Under the nose of a small combat robot, a ball bearing steadies the saw's hub, and this part must hold that bearing in the plastic body. The datum is the saw's axis at the body's underside. The body has a round well of 27 mm bore, open below, and two 1.7 mm pilot holes 1.7 mm ahead of the axis and 16.75 mm to each side. The bearing is 15 mm outside and 4 mm wide, and reaches from 2.1 mm below the datum to 1.9 mm above. The spinning hub begins 2.8 mm below, and the motor's 23 mm bell ends 2.5 mm above. A snagged tooth loads the bearing with 377 N sideways. The motor needs cooling air from below. The bearing's height is set by the hub, and forcing it would harm the motor. Five a year.

The 377 N should reach the well's wall directly and not through screws. A 26.7 mm spigot, 1.5 mm high, enters the well with 0.15 mm all round; over the 1.2 mm below its chamfer the pressure is 377/(26.7 × 1.2) = 12 MPa, which ABS bears. Two countersunk screws in 6.4 mm ears hold the part up and feel a strike only until that gap closes. Their heads stay flush above the moving parts.

The plate is 2 mm thick, which leaves 0.8 mm over the hub. It prints solid, spigot upward. Printed bores come out small, so the seat is reamed to 14.96 mm.

The seat has no shoulder. Warmed from 20 to 60 °C, ABS opens it by about 0.05 mm, so the ring slides to its own height and is gripped on cooling.

Twelve 2.8 mm holes on a 21.6 mm circle pass the air and leave 1.9 mm of plastic round the seat.

The model, in build123d:

```python
"""Bearing carrier. z = 0 is its underside; the spigot stands in the tub's well."""

from build123d import *

UP = (Align.CENTER, Align.CENTER, Align.MIN)
SAW_X = -38.5
WELL_D = 27
PLATE_EDGE = 0.3
NOSE_SCREW = (-40.2, 16.75)
NOSE_HEAD = 4
M2_CLEAR = 2.2
SUPPORT_D = 15
SEAT_GRIP = 0.04
CARRIER_D, CARRIER_T, CARRIER_SPIGOT, CARRIER_PLAY, CARRIER_EAR_D = 30, 2, 1.5, 0.3, 6.4
CARRIER_VENTS, CARRIER_VENT_D, CARRIER_VENT_PCD = 12, 2.8, 21.6


def both(x, y):
    return [(x, y), (x, -y)]


CARRIER_SCREWS = both(NOSE_SCREW[0] - SAW_X, NOSE_SCREW[1])

with BuildPart() as carrier:
    with BuildSketch():
        Circle(CARRIER_D / 2)
        with Locations((CARRIER_SCREWS[0][0], 0)):
            SlotCenterToCenter(2 * NOSE_SCREW[1], CARRIER_EAR_D, rotation=90)
    extrude(amount=CARRIER_T)
    Cylinder((WELL_D - CARRIER_PLAY) / 2, CARRIER_T + CARRIER_SPIGOT, align=UP)
    chamfer(carrier.edges().group_by(Axis.Z)[-1], PLATE_EDGE)
    Hole((SUPPORT_D - SEAT_GRIP) / 2)
    chamfer(carrier.faces().sort_by(Axis.Z)[0].inner_wires()[0].edges(), PLATE_EDGE)
    with PolarLocations(CARRIER_VENT_PCD / 2, CARRIER_VENTS):
        Hole(CARRIER_VENT_D / 2)
    with Locations(*[Location((x, y, 0), (180, 0, 0)) for x, y in CARRIER_SCREWS]):
        CounterSinkHole(M2_CLEAR / 2, NOSE_HEAD / 2, counter_sink_angle=90)

result = carrier.part
```
